Compressed air at 0.4 to 0.7 MPa opens a small glue valve, and a spring shuts it. Needed: the body in which the piston runs. Datum: its lower face on the needle's axis, mm.
- Valve stack 25 square, held by four M3 tie screws on a 19 square that pass right through. A cap closes this part at z 35.
- Block below: spigot 11.94 in diameter, 1.5 high, which must centre this part. An O-ring 4 × 1.5 sits on the spigot's end and seals the needle, 3.95 in diameter.
- Piston 15.9 in diameter and 8 high, with an O-ring 13 × 1.5 in a groove 2 wide at mid-height. Its underside moves between z 10 and 16.5.
- Air enters under the piston by an M5 elbow at the rear.
- The spring side must breathe.
- Dry running, several strokes a second.
- 300 a year.

The piston's seal rubs on this part for its whole life, so the bore decides material and finish: 6061-T6, milled from square bar, with a reamed 16 mm bore that is hard anodised. A steel liner would be one more piece to seal.

The bore is blind, reamed 29 mm deep from the top, and leaves a floor for the needle's seal. From below come a 12 mm recess for the spigot and a 6.4 mm recess for the O-ring, which the spigot shuts in. The ring is squeezed from 1.5 to 1.2 mm.

The M5 port sits at z 8. That is low enough for air to get under the resting piston, and its upper edge stays 2.5 mm below the piston's seal groove, so the ring never crosses a hole as it runs. A 2 mm vent at z 31 lets the spring side breathe. The ring passes it once, when the piston goes in from the top, so the vent's inner edge is deburred and rounded before anodising.

The tie holes are drilled halfway from each end, to limit drift over 35 mm. They keep 3.7 mm of wall to the bore.

The part in build123d (millimetres):

```python
"""Air cylinder."""

import math
from collections import namedtuple
from build123d import *

PITCH = {3: 0.5, 4: 0.7, 5: 0.8, 6: 1.0}  # ISO metric coarse
CLEARANCE = {3: 3.4, 4: 4.5, 5: 5.5, 6: 6.6}
DRILL_POINT = 118
LEAD_IN = 0.3
THICK = 2
VALVE = 25
VALVE_R = 1
TIES = 19
BODY_H = 36
SEAL_BLOCK_H = 21
CYLINDER_H = 35
SEAL_BLOCK_Z = BODY_H + THICK
CYLINDER_Z = SEAL_BLOCK_Z + SEAL_BLOCK_H
AIR_PORT_Z, VENT_Z = 67, 90  # M5 at the rear, clear of the floor of the bore
STEM_BORE = 4.2
STEM_GLAND = (6.4, 2)
BORE = 16
SPIGOT_D, SPIGOT_H, BORE_DEPTH = 12, 1.5, 29
SIDES = {"+X": (1, 0, 0), "-X": (-1, 0, 0), "+Y": (0, 1, 0), "-Y": (0, -1, 0), "+Z": (0, 0, 1), "-Z": (0, 0, -1)}
HANGING = (Align.CENTER, Align.CENTER, Align.MAX)
HoleRow = namedtuple("HoleRow", "kind side mouths d depth through pitch")
HOLE_TABLE = []  # every hole feature enters its row here, as in the hole table of a drawing


def spot(side, level, point):
    """A point on a face that looks toward side: level along that axis, point along the other two."""
    place = list(point)
    place.insert("XYZ".index(side[1]), level)
    return tuple(place)


def on_face(side, level, points):
    """Places on a face, each with its z axis out of the face."""
    return [Plane(spot(side, level, p), (0, 1, 0) if side[1] == "X" else (1, 0, 0), SIDES[side]).location for p in points]


def four(width, height, centre=(0, 0)):
    return [(centre[0] + a * width / 2, centre[1] + b * height / 2) for a in (-1, 1) for b in (-1, 1)]


def opening(side, level, points, d, depth):
    with Locations(*on_face(side, level, points)):
        Cylinder(d / 2, depth, align=HANGING, mode=Mode.SUBTRACT)


def rounded(width, height, radius, centres=((0, 0),)):
    with BuildSketch() as sketch:
        with Locations(*centres):
            RectangleRounded(width, height, radius)
    return sketch.sketch


def point_length(d):
    return d / 2 / math.tan(math.radians(DRILL_POINT / 2))


def drill_cut(side, level, points, d, depth, through):
    opening(side, level, points, d, depth)
    if not through:
        with Locations(*[place * Pos(0, 0, -depth) for place in on_face(side, level, points)]):
            Cone(0, d / 2, point_length(d), align=HANGING, mode=Mode.SUBTRACT)


def lead_in(side, level, points, d):
    with Locations(*on_face(side, level, points)):
        Cone(d / 2, d / 2 + LEAD_IN, LEAD_IN, align=HANGING, mode=Mode.SUBTRACT)


def enter(kind, side, level, points, d, depth, through, pitch=0):
    HOLE_TABLE.append(HoleRow(kind, side, [spot(side, level, p) for p in points], d, depth, through, pitch))
    return HOLE_TABLE[-1]


def pilot(row):
    """Diameter and depth of the drill that goes before a tap or a reamer."""
    under, beyond = (row.pitch, 2.5 * row.pitch) if row.kind == "tap" else (0.5 if row.d > 13 else 0.2, 1)
    return round(row.d - under + 0.01, 1), row.depth + (0 if row.through else beyond)


def drilled(side, level, points, d, depth, through=True):
    enter("drill", side, level, points, d, depth, through)
    drill_cut(side, level, points, d, depth, through)


def tapped(side, level, points, m, depth, through=False, pitch=None):
    row = enter("tap", side, level, points, m, depth, through, pitch or PITCH[m])
    opening(side, level, points, m, depth)
    if not through:
        drill_cut(side, level, points, *pilot(row), False)


def reamed(side, level, points, d, depth, through=True):
    """A blind one has a flat floor."""
    row = enter("ream", side, level, points, d, depth, through)
    opening(side, level, points, d, depth)
    lead_in(side, level, points, d)
    if not through:
        opening(side, level, points, *pilot(row))
    return row


def recessed(side, level, points, d, depth):
    enter("recess", side, level, points, d, depth, False)
    opening(side, level, points, d, depth)


wall = (VALVE - BORE) / 2
with BuildPart() as cylinder:
    extrude(rounded(VALVE, VALVE, VALVE_R), CYLINDER_H)
    reamed("+Z", CYLINDER_H, [(0, 0)], BORE, BORE_DEPTH, False)
    drilled("-Z", 0, [(0, 0)], STEM_BORE, CYLINDER_H - BORE_DEPTH)
    recessed("-Z", 0, [(0, 0)], SPIGOT_D, SPIGOT_H + 0.1)
    recessed("-Z", 0, [(0, 0)], STEM_GLAND[0], SPIGOT_H + STEM_GLAND[1])
    for side, level in (("+Z", CYLINDER_H), ("-Z", 0)):
        drilled(side, level, four(TIES, TIES), CLEARANCE[3], CYLINDER_H / 2)
    tapped("+Y", VALVE / 2, [(0, AIR_PORT_Z - CYLINDER_Z)], 5, wall + 0.5, True)
    drilled("-X", -VALVE / 2, [(0, VENT_Z - CYLINDER_Z)], 2, wall + 0.5)

result = cylinder.part
```
